Under a wash basin, this part spreads the pull of a tap's single fixing stud round the hole. Datum: the hole's centre, x towards the back.

Requirements:
- Basin hole 35 mm, with a flat area 65 mm square round it. A 2 mm rubber washer lies between.
- M8 stud at (−9.5, 0). Its nut bears on a ring 12.6 mm in diameter.
- Two hoses pass at (6.3, ±7.25), up to 12 mm thick. They are already in place, with large nuts on their ends, when this part is fitted.
- Stud force 2 kN, held for years without bending.
- Damp, unseen, handled by a fitter working overhead.
- 20,000 a year.

The hoses hang in place first, so the plate has to slip round them from the side: a horseshoe. Its gap is 28 mm wide against 26.5 mm across both hoses. The outside is 52 mm in diameter, which leaves 8.5 mm of bearing beyond the basin's hole.

The stud pulls where the plate spans the hole, about 29.4 mm between supports. The bending moment is 2,000 × 29.4 / 4 = 14,700 N mm, and the section beside the 8.5 mm stud hole is 17.3 mm wide. At 5 mm thick the stress is 204 MPa, against a yield of 355 MPa for S355 steel. At 3 mm it would be 566 MPa, and the plate would bend.

Such a flat shape is pierced and blanked in a press. The tips are rounded to 2.5 mm and the gap's inner corners to 6 mm. Tumbling takes off the burrs, and zinc plating resists the damp.

CAD program (FreeCAD, mm):

```python
"""Clamp plate."""

import FreeCAD as App
import Part
from FreeCAD import Vector

STUD_X = -9.5
SHOE_D, SHOE_GAP, SHOE_BACK, SHOE_HOLE, SHOE_R, SHOE_TIP_R = 52, 28, -0.2, 8.5, 6, 2.5
CLAMP_T = 5


def upright_edges(shape):
    """Edges along Z, in order of X"""
    edges = [e for e in shape.Edges if abs(e.tangentAt(e.FirstParameter).z) > 0.999]
    return sorted(edges, key=lambda e: e.CenterOfMass.x)


def horseshoe():
    """Bears under the basin, open toward the hoses"""
    gap = Part.makeBox(SHOE_D, SHOE_GAP, CLAMP_T, Vector(SHOE_BACK, -SHOE_GAP / 2, 0))
    gap = gap.makeFillet(SHOE_R, upright_edges(gap))
    shoe = Part.makeCylinder(SHOE_D / 2, CLAMP_T).cut(gap)
    # the two tips are the edges farthest along X
    shoe = shoe.makeFillet(SHOE_TIP_R, upright_edges(shoe)[-2:])
    hole = Part.makeCylinder(SHOE_HOLE / 2, CLAMP_T, Vector(STUD_X, 0, 0))
    return shoe.cut(hole)


result = horseshoe()
Part.show(result)
```
